Upper skin of a drone's hull. It keeps rain and sun off the electronics and carries no flight loads. 100 a year.

Datum: hull centre, at the height of the arms' axis; x aft, z up.
- The lower skin's rim measures 491 mm (x −260 to 231) by 220 mm, with a round nose and a blunt tail. A 2 mm foam gasket between the rims is to be squeezed 30%, half the seam on each side of z = 0.
- Four arm roots leave on the diagonals, each an oval 28 wide and 44 high, with cheeks that make it 38 wide over the middle 21 of its height. Side beams 21 high lie between them. All carry 1 mm foam tape, to be squeezed 40%.
- Five M3 inserts at z = 9 sit behind the wall near (−260, 0), (−217, ±77) and (228, ±53). Their faces lean in 3°.
- Tallest contents: a flight controller up to z = 50 at the centre, and an antenna 44 across up to z = 46.5 at x = −180.
- A separate flush cover, 37 × 29, is bonded in from inside at x = −190.

The skin has to be light, weatherproof and large, at 100 a year. I vacuum-form it from ASA, which stands sunlight, over one male or female tool, and trim the openings afterwards. The wall is 1.5 mm.

The sides lean 3°, which releases the part from its tool and matches the inserts' faces. A shoulder then turns into a shallow crown 85 mm above the datum, which clears the flight controller and sheds water.

The rim is trimmed 0.7 mm above the datum. With the same on the lower skin, the seam is 1.4 mm and squeezes the 2 mm gasket by 30%. The notches for roots and beams stand off 0.6 mm all round, which squeezes the 1 mm tape by 40%.

The five screw holes are 3.9 mm, countersunk so that M3 heads lie 0.2 mm under the surface. The opening for the cover is 38 × 30, half a millimetre clear on every side.

CAD program (build123d, mm):

```python
"""Dome."""

import functools
import math
from build123d import *

ARMS = {"front left": 225, "rear left": 315, "rear right": 45, "front right": 135}
SUNK_HEAD = {3: 5.5, 4: 8.96}  # ISO 14581 and ISO 10642
SHELL_WALL, SHELL_GAP, SHELL_DRAFT = 1.5, 0.7, 3
NOSE_X, TAIL_X, BODY_HALF, NOSE_N, TAIL_N = -260, 231, 110, 2.7, 4
DOME_ROWS = [(28, -256, 229.5, 108, 2.7, 4), (34, -251, 229, 105, 2.65, 4), (38, -245, 228, 100, 2.55, 3.9), (41, -238, 223, 94, 2.4, 3.2),
             (45, -229, 220, 89, 2.25, 2.8), (50, -216, 216, 83, 2.15, 2.5), (55, -202, 204, 76, 2.1, 2.2), (65, -167, 168, 62, 2, 2),
             (74.5, -124, 125, 45, 2, 2), (81, -81, 82, 30, 2, 2), (84.2, -41, 41, 15, 2, 2), (85.3, -6, 6, 2.5, 2, 2)]
BELLY_Z = -79
BELLY_ROWS = [(-27, -256, 228.5, 108, 2.7, 4), (-40, -249, 226, 105, 2.7, 4.2), (-58, -236, 222, 97, 2.7, 4.5), (-67, -225, 219, 90, 2.7, 4.5),
              (-74, -213, 215, 82, 2.7, 4.5), (BELLY_Z, -204, 210, 75, 2.7, 4.5)]
HATCH_X = -190
HATCH_L = 38
HATCH_W = 30
NOTCH_PLAY = 0.6
SHELL_HOLE = 3.9
SHELL_HEAD_SUNK = 0.2
CLIP_ANGLES = (26, 140, 180, 220, 334)
CLIP_SCREW_Z = 9
ROOT_W = 28
ROOT_H = 44
ROOT_R = 12
TONGUE_TO = 122
CHEEK_V = 19
BAND_H = 21
CUT = Mode.SUBTRACT
ASIDE = Mode.PRIVATE


def tan(degrees):
    return math.tan(math.radians(degrees))


def polar(r, degrees):
    return r * math.cos(math.radians(degrees)), r * math.sin(math.radians(degrees))


def card(length, width, r=0.0, x=0.0, y=0.0):
    """A rectangle, with round corners if r is given."""
    with BuildSketch() as s, Locations((x, y)):
        RectangleRounded(length, width, r) if r else Rectangle(length, width)
    return s.sketch


def outline(points, r=0.0):
    with BuildSketch() as s:
        Polygon(*(points if sum(a[0] * b[1] - a[1] * b[0] for a, b in zip(points, points[1:] + points[:1])) > 0 else points[::-1]), align=None)
        if r:
            fillet(s.vertices(), r)
    return s.sketch


def lathe(points):
    """An (r, z) outline to revolve about z."""
    return Plane.XZ * outline(points)


def at_z(z, sketch):
    return Pos(0, 0, z) * sketch


def block(x0, x1, y0, y1, z0, z1, mode=Mode.ADD):
    extrude(at_z(min(z0, z1), card(abs(x1 - x0), abs(y1 - y0), 0, (x0 + x1) / 2, (y0 + y1) / 2)), abs(z1 - z0), mode=mode)


def even(rows, count):
    """Rows at even steps, on curves that pass through the given ones and never overshoot them."""
    steps = [math.hypot(b[0] - a[0], (abs(b[1] - a[1]) + abs(b[3] - a[3])) / 4) for a, b in zip(rows, rows[1:])]
    rates = [[(v - u) / h for u, v in zip(a, b)] for a, b, h in zip(rows, rows[1:], steps)]
    slopes = [rates[0], *([2 * p * q / (p + q) if p * q > 0 else 0 for p, q in zip(a, b)] for a, b in zip(rates, rates[1:])), rates[-1]]
    out = []
    for i in range(count):
        s, k = i * sum(steps) / (count - 1), 0
        while k < len(steps) - 1 and s > steps[k]:
            s, k = s - steps[k], k + 1
        t, h = s / steps[k], steps[k]
        out.append([(1 + 2 * t) * (1 - t) ** 2 * a + t * (1 - t) ** 2 * h * p + t * t * (3 - 2 * t) * b + t * t * (t - 1) * h * q
                    for a, b, p, q in zip(rows[k], rows[k + 1], slopes[k], slopes[k + 1])])
    return out


def wall_row(z, side=1, inset=0.0):
    """The level z in the leaning wall of the dome (side 1) or the belly (side -1)."""
    lean = side * z * tan(SHELL_DRAFT) + inset
    return z, NOSE_X + lean, TAIL_X - lean, BODY_HALF - lean, NOSE_N, TAIL_N


def plan_point(row, degrees):
    """A point of one level's outline; 0 is the tail, 180 the nose."""
    z, nose, tail, half, n_nose, n_tail = row
    c, s = polar(1, degrees)
    reach, n = (tail, n_tail) if c > 0 else (nose, n_nose)
    k = (abs(c) ** n + abs(s) ** n) ** (-1 / n)
    return Vector(reach * abs(c) * k, half * s * k, z)


def level(row):
    return Wire([Edge.make_spline([plan_point(row, a) for a in range(0, 360, 10)], periodic=True, parameters=list(range(37)))])


@functools.cache
def hull(side, inset=0.0):
    """The body of the dome (1) or the belly (-1), an inset under its skin. It runs on past the rim."""
    rows = even([*(wall_row(z * side, side) for z in (-14, 0, 12, 19)), *(DOME_ROWS if side > 0 else BELLY_ROWS)], 32 if side > 0 else 16)
    levels = []
    for k, (z, nose, tail, half, *full) in enumerate(rows):
        a, b = rows[max(k - 1, 0)], rows[min(k + 1, len(rows) - 1)]
        slopes = [math.atan2(abs(b[i] - a[i]), abs(b[0] - a[0])) for i in (1, 2, 3)]
        up = inset * math.sin(sum(slopes) / 3)
        ahead, astern, aside = ((inset - up * math.sin(s)) / math.cos(s) for s in slopes)
        levels.append(level((z - side * up, nose + ahead, tail - astern, half - aside, *full)))
    return Solid.make_loft(levels)


def oval(play=0.0):
    """The section of an arm root."""
    return card(ROOT_W + 2 * play, ROOT_H + 2 * play, ROOT_R + play)


@functools.cache
def flanks(play):
    """The roots and side beams where they pass the shells, with some play all round."""
    with BuildPart() as p:
        for angle in ARMS.values():
            with BuildSketch(Plane.YZ.rotated((0, 0, angle)).offset(TONGUE_TO - 10)):
                add(oval(play))
                Rectangle(2 * (CHEEK_V + play), BAND_H + 2 * play)
            extrude(amount=85)
        with Locations((0, BODY_HALF), (0, -BODY_HALF)):
            Box(190, 20, BAND_H + 2 * play)
    return p.part


@functools.cache
def rim_trim(side):
    """What is trimmed from a shell: all past its rim, and notches for the roots and side beams."""
    with BuildPart() as p:
        block(-300, 300, -150, 150, side * SHELL_GAP, -side * 30)
        add(flanks(NOTCH_PLAY))
    return p.part


def hatch_outline(more=0.0):
    return card(HATCH_L + 2 * more, HATCH_W + 2 * more, 10 + more, HATCH_X)


def clip_places():
    """The places on the inside of the rim, with x pointing out of the wall."""
    rim, up = functools.partial(plan_point, wall_row(0, 1, SHELL_WALL)), Vector(0, 0, 1)
    return [Location(Plane(origin=rim(a), x_dir=(rim(a + 1) - rim(a - 1)).cross(up), z_dir=up)) for a in CLIP_ANGLES]


def clip_seat(side):
    """In the coordinates of one of clip_places: the mouth of the insert for the dome (1) or the belly (-1), with z pointing out."""
    return Plane(origin=(-CLIP_SCREW_Z * tan(SHELL_DRAFT), 0, side * CLIP_SCREW_Z), z_dir=(1, 0, side * tan(SHELL_DRAFT)))


def shell_screws(side):
    """Where each screw's head lies flush in a shell, with z pointing out."""
    walls = [(plan_point(wall_row(0), a) - at.position).dot(at.x_axis.direction) for a, at in zip(CLIP_ANGLES, clip_places())]
    return [at * clip_seat(side).offset(wall - SHELL_HEAD_SUNK).location for at, wall in zip(clip_places(), walls)]


side = 1
body = hull(1)
room = hull(1, SHELL_WALL)
openings = [hatch_outline()]

r, head = SHELL_HOLE / 2, SUNK_HEAD[3] / 2
sunk = revolve(lathe([(0, -4), (r, -4), (r, r - head), (head, 0), (head, 3), (0, 3)]), Axis.Z)
with BuildPart() as p:
    add(body)
    add(room, mode=CUT)
    add(rim_trim(side), mode=CUT)
    add([extrude(o, side * 100, mode=ASIDE) for o in openings] + [at * sunk for at in shell_screws(side)], mode=CUT)

result = p.part
```
